A belt axis is driven through one small shaft, which also carries the magnet of its position sensor. Distances run from the pulley's middle.

- Pulley: bore 8, 13 wide, held by an M3 set screw at its middle. Spacers stand on both sides.
- Bearings: two 8 x 16 x 5, from 9 to 14 on each side. The shaft must not wander endways.
- Coupling: bore 8, hub from 15.5 to 22, M3 set screw at 18.75.
- Sensor end: a closed wall at -22. The magnet, 6 across and 2.5 thick, should lie as near to it as is safe.
- Torque: 0.85 N m, peak 1.5 N m, reversing. The belt pulls the pulley sideways with 200 N. Speed to 480 rpm.
- Damp air and some grit.
- Needed: 60 a year.

At 43 mm long, the shaft stops 0.5 short of the sensor's wall and of the coupling hub's far end. It is turned from 303 stainless, which resists damp and does not draw off the magnet's field.

One diameter of 8 mm, k6, runs from end to end. Circlip grooves just outside each bearing hold the shaft endways, so no shoulder is needed and the pulley can be threaded on between its bearings.

Two flats, 0.5 deep, take the set screws. They stop the screws from raising burrs that would jam the bores. The magnet sits in a pocket 6.05 across and 2.5 deep, flush with the end, with nearly 1 mm of wall round it.

The drive passes one groove, where 7.6 mm remains. Peak torque there gives 16 x 1,500 / (π x 7.6³) = 17 MPa. The belt bends the middle with 100 x 11.5 = 1.2 N m, or 28 MPa at the flat.

The model, in CadQuery:

```python
"""Pulley shaft."""

import cadquery as cq

CIRCLIP = {8: (7.6, 0.8), 10: (9.6, 1), 12: (11.5, 1), 15: (14.3, 1)}  # DIN 471: groove diameter, ring thickness
B688 = (8, 16, 5, 10.6)
K6 = 0.006  # what a journal has over its bearing's bore: the middle of ISO 286 k6

ARM_SEAT_Y = 9
ARM_SHAFT_L = 43
ENCODER_MAGNET = (6, 2.5)
SHAFT_FLAT = 0.5
COUPLING_Y = 15.5


def groove(d, z, way=1):
    """A circlip's groove, from z outward."""
    root, thick = CIRCLIP[d]
    return (
        cq.Workplane("XY", origin=(0, 0, z))
        .circle((d + 1) / 2)
        .circle(root / 2)
        .extrude(way * (thick + 0.1))
    )


r, end = (B688[0] + K6) / 2, ARM_SHAFT_L / 2
flat = B688[0] / 2 - SHAFT_FLAT

shaft = (
    cq.Workplane("XY")
    .circle(r)
    .extrude(end, both=True)
    .faces("<Z or >Z")
    .edges()
    .chamfer(0.3)
)
for side in (-1, 1):
    shaft = shaft.cut(groove(B688[0], side * (ARM_SEAT_Y + B688[2]), side))

shaft = shaft.cut(
    cq.Workplane("XY", origin=(flat, 0, 0)).box(1, 2 * r, 8, centered=(False, True, True))
)
shaft = shaft.cut(
    cq.Workplane("XY", origin=(0, flat, COUPLING_Y + 0.5))
    .box(2 * r, 1, end - COUPLING_Y, centered=(True, False, False))
)
shaft = shaft.cut(
    cq.Workplane("XY", origin=(0, 0, -end))
    .circle((ENCODER_MAGNET[0] + 0.05) / 2)
    .extrude(ENCODER_MAGNET[1])
)

result = shaft
```
